We need the deck between the robot's chassis and its tower. Datum: floor under the drive axle's middle, x toward the bay. Top face at z 229.

Below: posts, M6, at (58, ±155), (−168, ±158). Spring seats, M6, at (−208, ±130), each pushing up 650 N, and (75, 0), 710 N at worst. Battery tray, M5, at (−300, ±114), (−242, ±114); its pack lies 4 mm under the deck. Shell feet, M4, at (−282, ±160), (78, ±140).

Above: uprights, M6, at (−20, ±157), (−190, ±157), 210 N up or down. Lidar, M3 from below, at (−311, ±20), (−271, ±20). Sensor hub, M4, at (−222, 20), (−222, 100). A bay liner lies flat from x −153 forward, with the bay's tray on it; the M4 screws through both are at (−120, ±75), (−35, ±75), (90, ±35).

Grommets, 30 mm: (−175.5, ±119), (−176, −20). The bay's rim fixes at x 118, y ±55, z 195, adjustable. 600 a year.

Everything meets in one plane, so the deck is one laser-cut sheet, 4.76 mm thick and 352 mm wide. A rear spring seat brings 650 N, 49 mm from the nearest post. If 100 mm of width carries it, the bending stress is 650 × 49 / (100 × 4.76² / 6) = 84 MPa, under half the yield of 5052-H32.

The bay's rim needs an upright face, so the sheet has a single bend: a tab 170 mm wide and 50 mm deep. It also stiffens the sheet near the front spring seat, whose 710 N acts midway between two posts. Its 5.2 mm holes let the rim's screws shift to set the seams.

The liner, tray, hub and shell feet screw into M4 threads in the sheet itself, which saves loose nuts. The front spring seat's hole is countersunk from above, because the liner lies on it. The lidar's four are countersunk from below, over the battery.

CAD program (build123d, mm):

```python
"""Deck. Its underside lies on z = 0. The tab in front carries the rim."""

import math
from build123d import *

WALL = 3  # shells and covers
FLOAT_HOLE = 5.2
BAY_FLOOR = 232
TRAY_SCREWS = [(x, s * y) for x, y in ((-120, 75), (-35, 75), (90, 35)) for s in (-1, 1)]
RIM_BOSS = (55, 195)  # half spacing, z
FOOT_RIB_SCREWS = [(-282, 160), (78, 140)]
PLATE, SHEET = 4.76, 3.04
PLATE_R, SHEET_R = 6, 3.2
DECK_Z = BAY_FLOOR - WALL
DECK_X0, DECK_FACE_X, DECK_Y, DECK_TAB = -330, 118, 176, (85, 50)
BAR = 20
POSTS = [(x, s * y) for x, y in ((58, 155), (-168, 158)) for s in (-1, 1)]
UPRIGHT_X = (-20, -190)
UPRIGHT_Y = 157
UPRIGHTS = [(x, s * UPRIGHT_Y) for x in UPRIGHT_X for s in (-1, 1)]
INNER_Y = UPRIGHT_Y - BAR / 2
HARNESS_D = 16
SPACER_L = 18
P_BAND, P_LINER, P_REACH = (12, 0.8), (14.4, 1.5), 14.5  # width and thickness; from the harness to the screw
P_AXIS = HARNESS_D / 2 + P_LINER[1] + P_BAND[1]
RISERS = [(UPRIGHT_X[1] + P_REACH, s * (INNER_Y - SPACER_L - P_AXIS)) for s in (-1, 1)]  # power climbs at -y, signals at +y
GROMMET_D = 30
HUB_WAY = (-176, -20)
SUNK_D = {3: 6.8, 6: 13.5}  # countersinks for ISO 10642
CASTOR_Y = 130
PIVOT_X = -122
BUFFER_X = -200
SPRING_X = -208
TAIL_PIVOT_X = -40
TAIL_BUFFER_X = 55
TAIL_SPRING_X = 75
PIVOTS, BUFFERS, SPRINGS = ([(x, -CASTOR_Y), (x, CASTOR_Y), (tail, 0)] for x, tail in ((PIVOT_X, TAIL_PIVOT_X), (BUFFER_X, TAIL_BUFFER_X), (SPRING_X, TAIL_SPRING_X)))
EAR_Y = 114
HANGER_SCREWS = [(x, s * EAR_Y) for x in (-300, -242) for s in (-1, 1)]
SENSOR_HUB_AT = (-222, 60)
SENSOR_HUB_PITCH = 80
SENSOR_HUB_SCREWS = [(SENSOR_HUB_AT[0], SENSOR_HUB_AT[1] + s * SENSOR_HUB_PITCH / 2) for s in (-1, 1)]
LIDAR_X = -291
LIDAR_SCREWS = [(LIDAR_X + x, y) for x in (-20, 20) for y in (-20, 20)]
DOWN = (0, 0, -1)
TO_BAY = (1, 0, 0)
TO_NOSE = (-1, 0, 0)
CLEAR = {3: 3.4, 4: 4.5, 5: 5.5, 6: 6.6}


def peg(start, way, d, length, draft=0):
    """A round peg that narrows by its draft on the way."""
    plane = Plane(start, z_dir=way)
    if draft:
        return Solid.make_cone(d / 2, d / 2 - length * math.tan(math.radians(draft)), length, plane)
    return Solid.make_cylinder(d / 2, length, plane)


def turned(*outline):
    """A solid of revolution about z from (diameter, z) points."""
    with BuildPart() as part:
        with BuildSketch(Plane.XZ):
            with BuildLine():
                Polyline(*[(d / 2, z) for d, z in outline], close=True)
            make_face()
        revolve(axis=Axis.Z)
    return part.part


def tab(width, length, r=6):
    with BuildSketch() as sketch:
        Rectangle(width, length, align=(Align.CENTER, Align.MIN))
        if r:
            fillet(sketch.vertices().group_by(Axis.Y)[-1], r)
    return sketch.sketch


def flange(edge, out, toward, width, t, outline, angle=90):
    """A bend and its flange. edge: the middle of the sheet's edge, on the face that lies inside the bend. The outline's y runs on from the bend."""
    r, a, out, toward = PLATE_R if t > SHEET else SHEET_R, math.radians(angle), Vector(out), Vector(toward)
    across, centre = out.cross(toward), Vector(edge) + toward * r
    section = Face(Wire.make_polygon([Vector(edge) + across * (s * width / 2) - toward * h for s, h in ((-1, 0), (1, 0), (1, t), (-1, t))]))
    inward = toward * math.cos(a) - out * math.sin(a)
    leg = Plane(centre - inward * r, x_dir=across, z_dir=inward) * outline.face()
    return [Solid.revolve(section, angle, Axis(centre, across)), Solid.extrude(leg, inward * -t)]


def holes(points, d):
    """Round holes in the current sketch."""
    return [Face(Wire.make_circle(d / 2)).moved(Pos(*p)) for p in points]


FOOT_SCREWS = [(x, s * y) for s in (-1, 1) for x, y in FOOT_RIB_SCREWS]
PLATE_BEND = PLATE + PLATE_R

front = DECK_FACE_X - PLATE_BEND
with BuildPart() as deck:
    with BuildSketch():
        with Locations(((DECK_X0 + front) / 2, 0)):
            Rectangle(front - DECK_X0, 2 * DECK_Y)
        fillet(vertices().group_by(Axis.X)[0], 70)
        fillet(vertices().group_by(Axis.X)[-1], 40)
        for d, points in ((CLEAR[6], POSTS + UPRIGHTS + SPRINGS), (CLEAR[5], HANGER_SCREWS), (CLEAR[3], LIDAR_SCREWS), (4, TRAY_SCREWS + FOOT_SCREWS + SENSOR_HUB_SCREWS), (GROMMET_D, [*RISERS, HUB_WAY])):
            add(holes(points, d), mode=Mode.SUBTRACT)
    extrude(amount=PLATE)
    add(turned((0, PLATE), (SUNK_D[6], PLATE), (0, PLATE - SUNK_D[6] / 2)).moved(Pos(*SPRINGS[2])), mode=Mode.SUBTRACT)  # this screw lies under the liner
    add([turned((0, 0), (SUNK_D[3], 0), (0, SUNK_D[3] / 2)).moved(Pos(*at)) for at in LIDAR_SCREWS], mode=Mode.SUBTRACT)  # these lie over the battery
    add(flange((front, 0, 0), TO_BAY, DOWN, 2 * DECK_TAB[0], PLATE, tab(2 * DECK_TAB[0], DECK_TAB[1] - PLATE_BEND)))
    add([peg((DECK_FACE_X, s * RIM_BOSS[0], RIM_BOSS[1] - DECK_Z + PLATE), TO_NOSE, FLOAT_HOLE, PLATE) for s in (-1, 1)], mode=Mode.SUBTRACT)

result = deck.part
```
